Inside an underwater vehicle's hull, this part carries the electronics from the end cap to a disc at the far end. x runs from the cap's floor, y from the hull's axis; the disc's face is at x = 453 mm. The cap's recess is 124 mm across. Angles on cap and disc offer M4 screws at x = 12 and 441, y = ±8. On y = 0, M3 screws hold a computer (x = 204, 306) and modem (332, 412) on top, and a pulser (120, 270), navigation unit (293, 339) and two leak sensors (75, 101 and 377, 403) underneath. Four press-in standoffs for a circuit board need 4.2 mm holes at x = 85 and 175, y = ±35. Cables up to 4 mm cross from face to face near x = 50, 205 and 420. The units weigh 0.7 kg and give off 15 W, which should reach the cap. Ten a year.

A flat plate, 451 × 116 × 5 mm, is laser-cut from 6061-T6, then drilled and tapped. It ends 1 mm short of cap and disc, so that the angles set its place. In the cap's recess 4 mm remain beside each edge. The thickness gives the M3 and M4 threads enough metal, so no nuts are needed on a crowded underside.

For the cables there is a window of 36 × 96 mm at x = 48, near the cap's connectors, and a notch 11 mm deep in both edges at x = 205 and 420. Their inner corners are rounded, but that alone would not spare the insulation: the cables cross the cut edges, which the laser leaves sharp on both faces, and can rub on the corners at the notches' mouths. So the mouths are cut with a radius of 2 mm, and the edges of the window and of the whole outline, notches included, are then rounded to 0.5 mm on both faces.

The plate stays bare, because a coating would hinder heat at the angle. The window costs something here: two bridges of 10 × 5 mm remain. If all 15 W went through them, they would drop 15 × 0.036 / (167 × 0.0001) = 32 K. The air in the hull will carry part of it; the units' temperature has to be tested.

CAD program (build123d, mm):

```python
"""Upper tray."""

from build123d import *

def grid(x, y, z=0):
    return [(i * x, j * y, z) for i in (-1, 1) for j in (-1, 1)]


TRAY_L = 453
TRAY_W = 116
TRAY_T = 5
TRAY_SCREW = (12, 8)
TRAY_WINDOW = (48, 36, 96)
UPPER_NOTCHES = (205, 420)
NOTCH_MOUTH, TRAY_EDGE = 2, 0.5  # radii in plan and on both faces, to spare the cables' insulation
BOARD_HOLE = (45, 35)
CONTROL_X = 130
MODULE_EAR = 5
MODULES = {"Computer": (92, 62, 26), "Tether modem": (70, 50, 20), "Navigation unit": (36, 36, 14), "Pulser": (140, 80, 24), "Leak sensor": (16, 14, 6),
           "Converter": (66, 32, 12), "Auxiliary converter": (60, 36, 13), "Fuse holder": (30, 50, 16), "Fuse block": (40, 24, 16),
           "Thruster fuses": (80, 32, 20), "Speed controller": (32, 12, 20)}
UPPER_MODULES = [("Computer", 255, 0, 1), ("Tether modem", 372, 0, 1), ("Pulser", 195, 0, -1), ("Navigation unit", 316, 0, -1)]
UPPER_LEAKS = (88, 390)
HANGING = (Align.CENTER, Align.CENTER, Align.MAX)


def holes(d, depth, places):
    """Each hole goes into the face at its place, against the place's z."""
    with Locations(*places):
        Cylinder(d / 2, depth, align=HANGING, mode=Mode.SUBTRACT)


def lifted(points, z):
    return [(point[0], point[1], z) for point in points]


def module_screws(name, x, y):
    return [(x + end * (MODULES[name][0] / 2 + MODULE_EAR), y) for end in (-1, 1)]


def board_posts(x):
    return [(x + u, v) for u, v, _ in grid(*BOARD_HOLE)]


TRAY_SCREWS = [(x, end * TRAY_SCREW[1]) for x in (TRAY_SCREW[0], TRAY_L - TRAY_SCREW[0]) for end in (-1, 1)]


def tray_blank(modules, leaks, board_x, notches):
    with BuildPart() as tray:
        with BuildSketch() as plan:
            with Locations((TRAY_L / 2, 0)):
                RectangleRounded(TRAY_L - 2, TRAY_W, 4)
            with Locations(*[(x, end * TRAY_W / 2) for x in notches for end in (-1, 1)]):
                RectangleRounded(22, 22, 6, mode=Mode.SUBTRACT)
            fillet([corner for corner in plan.vertices() if abs(abs(corner.Y) - TRAY_W / 2) < 0.01 and min(abs(corner.X - x) for x in notches) < 12], NOTCH_MOUTH)
        extrude(amount=TRAY_T)
        units = [unit[:3] for unit in modules] + [("Leak sensor", x, 0) for x in leaks]
        holes(3, TRAY_T, lifted([point for unit in units for point in module_screws(*unit)], TRAY_T))
        holes(4, TRAY_T, lifted(TRAY_SCREWS[2:], TRAY_T))
        holes(4.2, TRAY_T, lifted(board_posts(board_x), TRAY_T))
    return tray.part


with BuildPart() as tray:
    add(tray_blank(UPPER_MODULES, UPPER_LEAKS, CONTROL_X, UPPER_NOTCHES))
    with BuildSketch():
        with Locations((TRAY_WINDOW[0], 0)):
            RectangleRounded(*TRAY_WINDOW[1:], 8)
    extrude(amount=TRAY_T, mode=Mode.SUBTRACT)
    holes(4, TRAY_T, lifted(TRAY_SCREWS[:2], TRAY_T))
    rims = [wire for face in tray.faces().filter_by(Axis.Z) for wire in face.wires() if wire.length > TRAY_W]  # outline and window, not the small holes
    fillet([edge for rim in rims for edge in rim.edges()], TRAY_EDGE)

result = tray.part
```
